A coil winder counts turns with two light forks that straddle a slotted disc on its spindle. This part holds their circuit board inside the machine's head. Datum: midway between two posts on the back wall, on their end faces; distances run forward, sideways and up.

- Posts: 9 mm across, M3 threads 12 mm to each side.
- Disc: 56 mm across, 1 mm thick, in the middle plane; its axis is 22 forward and 47 up.
- Board: underside 13.5 up, on two press-in standoffs, 4.2 mm in diameter and 6 mm long, at 22 forward and 15 to each side.
- The forks' slots are 5 mm wide, with floors 4.4 mm above the board's underside. They may never touch the disc.
- The board's plug has solder tails 37 forward; pushing it in takes 20 N downward.
- A heat sink lies 7 below.
- Dry, dusty air; 2,000 a year.

The board lies flat and the posts face forward, so an angle with one bend joins them. I cut it by laser from 1.5 mm galvanised sheet, which needs no press tool and, in dry air, no paint.

**Height.** The shelf's top is 9 mm above the posts' screws. The standoffs rise 4.5 mm from it and put the board at 13.5 mm. The forks' floors then pass at least 1.1 mm under the disc, with 2 mm free on each side of it. The play in the 3.4 mm screw holes moves the forks by less than 0.5 mm, so nothing needs adjusting.

**Strength.** Pushing in the plug bends the leg most across its screw holes: 20 N x 36.3 mm / 12.5 mm³ = 58 MPa, which mild steel carries easily.

**Outline.** The shelf reaches 36 mm forward, short of the plug's solder tails. The leg ends 5 mm below the screws, 2 mm above the heat sink.

The part in CadQuery (millimetres):

```python
"""Sensor bracket. An angle of sheet; its origin is the outer corner of the bend."""

import cadquery as cq

CLEAR = {3: 3.4, 4: 4.5, 5: 5.5, 6: 6.6}  # ISO 273 medium
SPINDLE = (93, 175)
POST_X = 115
BRACKET_T, BRACKET_W, BRACKET_REACH, BRACKET_Z = 1.5, 40, 36, (123, 137)
BRACKET_SCREW_Z, BRACKET_SCREWS = 128, 24
SENSOR_SCREWS = 30
STANDOFF = (4.2, 6)

drop, t = BRACKET_Z[1] - BRACKET_Z[0], BRACKET_T
bracket = (
    cq.Workplane("XZ")
    .polyline([(0, 0), (-BRACKET_REACH, 0), (-BRACKET_REACH, -t), (-t, -t), (-t, -drop), (0, -drop)])
    .close()
    .extrude(BRACKET_W / 2, both=True)
    .edges(cq.selectors.NearestToPointSelector((-t, 0, -t)))
    .fillet(t)
    .edges("|Y and >X and >Z")
    .fillet(2 * t)
    .copyWorkplane(cq.Workplane("XY", origin=(SPINDLE[0] - POST_X, 0, 0)))
    .rarray(1, SENSOR_SCREWS, 1, 2)
    .hole(STANDOFF[0])
    .copyWorkplane(cq.Workplane("YZ", origin=(0, 0, BRACKET_SCREW_Z - BRACKET_Z[1])))
    .rarray(BRACKET_SCREWS, 1, 2, 1)
    .hole(CLEAR[3])
)

result = bracket
```
